- Removable side cover of a low warehouse vehicle. It hides wheels and battery, and a dealer takes it off for service.
- Datum: outer face, mid-length, floor level.
- End covers meet it 363 mm to either side; the seams should be 1 mm. Their outline is upright from 30.5 mm to 258, then slopes in 10 mm to a flat top at 268. The panel must continue it.
- A hand-grip insert, with a plate 76 x 178, is welded behind it, centred 222 mm toward the rear and 161 mm up. The grip area is 60 x 162. The insert's screws hold the panel toward the rear, and its front end is hooked: a tongue 36 x 70, welded behind it 195 mm up, reaches 14 mm past the seam line behind the front end cover, and that cover's own tongue, 105 mm up, reaches as far behind the panel.
- At the bottom edge, wheels come within 30 mm of the outer face.
- Knocks from shoes and trolleys; dry hall; 150 a year.

A long, flat cover that is handled often needs stiff edges more than thick sheet. I use 1.5 mm DC01, laser-cut and folded, then powder-coated.

Three bends make the section: one at 90° at the foot, and two at 45° that form the 10 mm chamfer of the end covers. Both rims turn in 25 mm. That stiffens the 725 mm length and leaves 5 mm to the nearest wheel on a level floor, so the lower rim can hardly be deeper.

The length is 725 because each end stops half a millimetre short of the seam line. The grip opening is 60 x 162 with 4 mm corners. It leaves the insert's plate an 8 mm lap all round. Spot welds in 1.5 mm sheet need about 16 mm, so the plate's edge is TIG-welded from behind in short stitches.

There are no screw holes in the face, since the insert takes the screws.

CAD program (OpenSCAD, mm):

```openscad
// Right panel. Its outer face lies at y = 0 and looks to +y; +x points to the vehicle's rear, and z = 0 is the ground.

$fn = 96;

BASE_TOP = 268;
TOP_CHAMFER = 10;
SKIN = 1.5;
SIDE_RIM = 25;
SEAM_X = 363;
SEAM = 1;
HANDLE_X = -222;
HANDLE_Z = 161;
HANDLE_W = 60;
HANDLE_H = 162;
FLOOR_Z = 32;
SKIRT_Z = FLOOR_Z - SKIN;
half = SEAM_X - SEAM / 2;
eps = 0.1;

// A rectangle with round corners.
module rounded_rectangle(length, width, radius) {
    offset(r = radius)
        square([length - 2 * radius, width - 2 * radius], center = true);
}

// The panel's filled section, moved inwards, with round bends; it runs on past the rims' edges.
module filled_section(by = 0) {
    offset(r = 2 * SKIN - by)
        offset(delta = -2 * SKIN)
            polygon([
                [-2 * SIDE_RIM, SKIRT_Z],
                [0, SKIRT_Z],
                [0, BASE_TOP - TOP_CHAMFER],
                [-TOP_CHAMFER, BASE_TOP],
                [-2 * SIDE_RIM, BASE_TOP]
            ]);
}

// Sheet of thickness SKIN, with bends of inner radius SKIN, cut off at the rims' edges.
module folded_section() {
    intersection() {
        difference() {
            filled_section();
            filled_section(SKIN);
        }
        translate([-SIDE_RIM, 0])
            square([SIDE_RIM + 1, BASE_TOP + 1]);
    }
}

difference() {
    rotate([90, 0, 90])
        linear_extrude(height = 2 * half, center = true)
            folded_section();

    // Handle window
    translate([-HANDLE_X, eps, HANDLE_Z])
        rotate([90, 0, 0])
            linear_extrude(height = SKIN + 2 * eps)
                rounded_rectangle(HANDLE_W, HANDLE_H, 4);
}
```
